- Joins a gearbox to its motor plate, and carries the input shaft.
- Distances run from the shim on the gearbox face toward the motor.
- Gearbox: bore 68, at least 8 mm deep; four M8 threads on a 100 mm circle, at 45°.
- Motor plate at 61.5 mm: centring bore 80, four M8 screws on a 100 mm circle, at 0° and 90°.
- Two taper roller bearings, 55 mm outside; the backs of their outer rings face each other at 6 and 11 mm.
- Shaft seal 62 × 7 from 29.5 mm; beyond it turns a coupling 59 mm across.
- Loads: 3 kN from the bevel pinion; a 25 kg motor centred 200 mm beyond the plate's near face.
- Oil from the gearbox, up to 80 °C, must reach both bearings.
- Low mass counts. 400 a year.

Stiffness and alignment matter more here than strength. The motor's weight makes less than 2 MPa in the tube, so light 6061 will do, turned from bar without a pattern.

A central shoulder with a 49 mm bore separates the two bearing rings. Their seats are 0.09 mm tight. Aluminium outgrows steel by 55 × 11 × 10⁻⁶ × 60 = 0.036 mm at 80 °C, so the rings stay held. Two broached channels, 6 mm wide and 58 mm over both, lead oil past the rings and back.

Outside, the bar is milled to an 86 mm tube with four ribs 34 mm wide. The ribs hold the plate's threads. The pockets between them let the flange screws in, with 0.5 mm between head and tube. The flange is 16 mm thick. A 66 mm bore gives the coupling 3.5 mm of room all round.

The model, in CadQuery:

```python
"""Neck."""

import cadquery as cq

OUTPUT_X = -231
CENTRES = 85
MIDDLE_X = OUTPUT_X + CENTRES
EDGE = 0.5
HOT_FIT = 0.09
SLIP_FIT, SPIGOT_FIT = 0.04, 0.04
PITCH = {3: 0.5, 4: 0.7, 5: 0.8, 6: 1, 8: 1.25, 10: 1.5, 12: 1.75, 16: 2}
TAP_DRILL = {3: 2.5, 4: 3.3, 5: 4.2, 6: 5, 8: 6.8, 10: 8.5, 12: 10.2, 16: 14}
CLEARANCE = {3: 3.4, 4: 4.5, 5: 5.5, 6: 6.6, 8: 9}
RUN_OUT = 1.6  # pitches of plain hole under a thread
GROOVE_W = 2.5
GROOVE_DEPTH = 1.6
NECK_SHIM = 0.46
INPUT_BEARING = (30, 55, 17, 17, 13)  # ISO 355 32006
INPUT_SEAL = (40, 62, 7)
BOX_X = (-78, 144)
PLATE_T = 25
PLATE_BORE = 80
NECK_X = OUTPUT_X + BOX_X[1] + NECK_SHIM
NECK_D, NECK_L, NECK_FLANGE, NECK_TUBE, NECK_RIB, NECK_FILLET = 120, -PLATE_T - NECK_X, 16, 86, 34, 12
NECK_SCREW_R, NECK_THREAD, NECK_SPIGOT, NECK_SPIGOT_L = 50, 16.5, 68, 8
BEVEL_HEAD = 48.5  # from the cones' apex to the back of the bevel pinion
INPUT_SPACER = [(36, 0, 5)]
INNER_CONE_X = MIDDLE_X + BEVEL_HEAD
INPUT_SPACER_X = INNER_CONE_X + INPUT_BEARING[2]
CUP_SHOULDER = (INPUT_SPACER_X - NECK_X, INPUT_SPACER_X - NECK_X + INPUT_SPACER[0][2])
INPUT_SEAL_X = -57
INPUT_SEAL_SEAT = (INPUT_SEAL_X - NECK_X, INPUT_SEAL_X - NECK_X + INPUT_SEAL[2] + 1)
OIL_WAYS = (6, 58)  # feed and return past the cups: width, and size over both
NECK = [(NECK_SPIGOT - SPIGOT_FIT, -NECK_SPIGOT_L, 0), (NECK_D, 0, NECK_L), (PLATE_BORE - SLIP_FIT, NECK_L, NECK_L + 3)]
NECK_BORE = [(INPUT_BEARING[1] - HOT_FIT, -NECK_SPIGOT_L, CUP_SHOULDER[0]), (49, *CUP_SHOULDER), (INPUT_BEARING[1] - HOT_FIT, CUP_SHOULDER[1], INPUT_SEAL_SEAT[0]),
             (INPUT_SEAL[1], *INPUT_SEAL_SEAT), (66, INPUT_SEAL_SEAT[1], NECK_L + 3)]


def contour(steps, inside=False, edge=EDGE):
    """Points (r, z) along a stepped shaft or bore, with a lead-in on each corner that stands out."""
    way, points = -1 if inside else 1, []
    for k, (d, z0, z1) in enumerate(steps):
        for z, other, along in ((z0, k - 1, 1), (z1, k + 1, -1)):
            rise = way * (d - steps[other][0]) / 2 if 0 <= other < len(steps) else 2 * edge
            c = min(edge, rise / 2)
            points += [(d / 2 - way * c, z), (d / 2, z + along * c)][::along] if c > 0 else [(d / 2, z)]
    return points


def turn(steps, inside=False):
    points = contour(steps, inside)
    profile = [(0, points[0][1]), *points, (0, points[-1][1])]
    return cq.Workplane("XZ").polyline(profile).close().revolve(360, (0, 0, 0), (0, 1, 0))


def o_ring_groove(spigot, z):
    return (
        cq.Workplane("XY", origin=(0, 0, z - GROOVE_W / 2))
        .circle((spigot + 1) / 2)
        .circle(spigot / 2 - GROOVE_DEPTH)
        .extrude(GROOVE_W)
    )


def screw_holes(d, z, start, depth):
    return (
        cq.Workplane("XY", origin=(0, 0, z))
        .polarArray(NECK_SCREW_R, start, 360, 4)
        .circle(d / 2)
        .extrude(depth)
    )


def neck_pocket():
    side = NECK_D - NECK_RIB / 2
    plane = cq.Workplane("XY", origin=(0, 0, NECK_FLANGE))
    return (
        plane.moveTo(NECK_RIB / 2 + side / 2, NECK_RIB / 2 + side / 2)
        .rect(side, side)
        .extrude(NECK_L)
        .cut(cq.Workplane("XY").circle(NECK_TUBE / 2).extrude(NECK_FLANGE + 2 * NECK_L))
        .edges("|Z and (not >X) and (not >Y)")
        .fillet(NECK_FILLET)
    )


neck = (
    turn(NECK)
    .cut(turn(NECK_BORE, inside=True))
    .cut(cq.Workplane("XY").box(*OIL_WAYS, 2 * NECK_L))
    .cut(o_ring_groove(NECK_SPIGOT, -NECK_SPIGOT_L / 2))
)

pocket = neck_pocket()
for k in range(4):
    neck = neck.cut(pocket.rotate((0, 0, 0), (0, 0, 1), 90 * k))

result = (
    neck.cut(screw_holes(CLEARANCE[8], 0, 45, NECK_FLANGE))
    .cut(screw_holes(8, NECK_L, 0, -NECK_THREAD))
    .cut(screw_holes(TAP_DRILL[8], NECK_L, 0, -(NECK_THREAD + RUN_OUT * PITCH[8])))
)
```
